The torso of our robot is two formed ABS shells, 3 mm thick, that meet in the upright plane y = 0. Over each shoulder the thin edges can step out of line, and that shows. We need a piece that is glued inside the front shell and keeps the back one flush as it slides on. No screw can be reached there, and there is no load beyond a hand's push.

On the left side the outer skin in the seam plane runs through these points (x from the centre line, z from the floor): (135, 1260), (175, 1257), (204, 1242), (214, 1208), (209, 1165). The shells curve away alike in front and behind, with 1.5° of draft at the seam. The arm's frame fills the space below z 1236, out to x 179. The right side is the mirror image. 300 pieces a year, two per robot.

The seam curves in the plane and the skin curves across it, so flat strip won't lie on it. At 300 a year a mould isn't worth its price. Printed PA12 takes the shape straight from the shell's inner face, and it is tough enough to be pushed over.

The piece is a curved strip, 3 mm thick, that reaches 10 mm to each side of the seam. One side is the glue face, the other guides the back shell. It lies 0.15 mm inside the shells' inner faces all over, which leaves room for glue in front and lets the back shell slide on.

It follows the seam from x 132 over the shoulder and down to z 1165, passing over and outside the arm's frame. Front and back are alike, so the strip is symmetrical about the seam. Turned half round, the same piece fits the right shoulder.

The part in CadQuery (millimetres):

```python
"""Shoulder tongue."""

import math
import cadquery as cq

WALL = 3
DRAFT = 1.5
TOOL_DEPTH = 12
LEAN = math.tan(math.radians(DRAFT))
PARTING = cq.Plane.named("XZ")
GLUE_GAP = 0.15
SLEEVE = [(124, 1135, 206, 1135, 41, 2.1), (122, 1160, 209, 1165, 44, 2.1), (118, 1175, 214, 1208, 50, 2.1), (112, 1183, 204, 1242, 55, 2.1),
          (104, 1187, 175, 1257, 57, 2.1), (95, 1189, 135, 1260, 58, 2.1), (80, 1190, 90, 1260, 54, 2.1)]
TONGUE_W, TONGUE_T = 10, 3  # reach to each side of the seam, and thickness
SHOULDER_TONGUE = ((132, 220), (1165, 1270))


def running(steps):
    """Running totals of the steps, from zero."""
    totals = [0]
    for step in steps:
        totals.append(totals[-1] + step)
    return totals


def even(rows, count):
    """Rows at even steps, on curves that pass through the given ones and never overshoot them."""
    steps = [(math.dist(a[:2], b[:2]) + math.dist(a[2:4], b[2:4])) / 2 for a, b in zip(rows, rows[1:])]
    rates = [[(v - u) / h for u, v in zip(a, b)] for a, b, h in zip(rows, rows[1:], steps)]
    slopes = [rates[0], *([2 * p * q / (p + q) if p * q > 0 else 0 for p, q in zip(a, b)] for a, b in zip(rates, rates[1:])), rates[-1]]
    marks, out = running(steps), []
    for i in range(count):
        s = marks[-1] * i / (count - 1)
        k = min(sum(m <= s for m in marks), len(steps)) - 1
        t, h = (s - marks[k]) / steps[k], steps[k]
        out.append([(1 + 2 * t) * (1 - t) ** 2 * a + t * (1 - t) ** 2 * h * p + t * t * (3 - 2 * t) * b + t * t * (t - 1) * h * q for a, b, p, q in zip(rows[k], rows[k + 1], slopes[k], slopes[k + 1])])
    return out


def arch(u0, v0, u1, v1, high, n):
    """Thirteen evenly spaced points of a half section that stands on the parting plane. n: 2 an ellipse, 3 full."""
    middle, half = cq.Vector(u0 + u1, v0 + v1) * 0.5, cq.Vector(u1 - u0, v1 - v0) * 0.5
    turns = [k * math.pi / 200 for k in range(201)]
    rises = [high * math.sin(t) ** (2 / n) if 0 < k < 200 else 0 for k, t in enumerate(turns)]
    fine = [middle - half * ((1 - LEAN * r / half.Length) * math.copysign(abs(math.cos(t)) ** (2 / n), math.cos(t))) + cq.Vector(0, 0, r) for t, r in zip(turns, rises)]
    run = running((b - a).Length for a, b in zip(fine, fine[1:]))
    points = [fine[0]]
    for k in range(1, 12):
        s = run[-1] * k / 12
        i = sum(r <= s for r in run) - 1
        points.append(fine[i] + (fine[i + 1] - fine[i]) * ((s - run[i]) / (run[i + 1] - run[i])))
    return [*points, fine[-1]]


def flanks(points):
    """The ways in which a half section leaves and meets the parting plane, with their draft."""
    across = points[-1] - points[0]
    return [cq.Vector(across.x, across.y).normalized() * LEAN + cq.Vector(0, 0, way) for way in (1, -1)]


def half_body(rows, inset, count):
    """The room inside the wall of half a sculpted body, lofted over its parting plane. It runs on below the parting as the forming tool does."""
    arches, wires = [arch(*row) for row in even(rows, count)], []
    for i, points in enumerate(arches):
        before, after = arches[max(i - 1, 0)], arches[min(i + 1, count - 1)]
        ways = [flanks(points)[0], *(b - a for a, b in zip(points, points[2:])), flanks(points)[1]]
        points = [p - way.cross(b - a).normalized() * inset for p, way, a, b in zip(points, ways, before, after)]
        if i in (0, count - 1):
            flat = (points[-1] - points[0]).cross(cq.Vector(0, 0, 1)).normalized()
            points = [p - flat * (p - points[0]).dot(flat) for p in points]
        up, down = flanks(points)
        step = sum((b - a).Length for a, b in zip(points, points[1:])) / 12
        points[0], points[-1] = points[0] - up * (0.5 + points[0].z), points[-1] + down * (0.5 + points[-1].z)
        corners = [points[-1], points[-1] + down * TOOL_DEPTH, points[0] - up * TOOL_DEPTH, points[0]]
        crown = cq.Edge.makeSpline(points, tangents=[up * step, down * step], parameters=list(range(13)), scale=False)
        wire = cq.Wire.assembleEdges([crown, *(cq.Edge.makeLine(a, b) for a, b in zip(corners, corners[1:]))])
        wires.append(wire.moved(PARTING.location))
    return cq.Solid.makeLoft(wires)


def body(inset):
    return half_body(SLEEVE, inset, 20)


(x0, x1), (z0, z1) = SHOULDER_TONGUE
tongue = (
    cq.Workplane(PARTING)
    .moveTo(x0, z0)
    .rect(x1 - x0, z1 - z0, centered=False)
    .extrude(TONGUE_W)
    .intersect(cq.Workplane(obj=body(WALL + GLUE_GAP)))
    .cut(cq.Workplane(obj=body(WALL + GLUE_GAP + TONGUE_T)))
    .mirror("XZ", union=True)
)

result = tongue
```
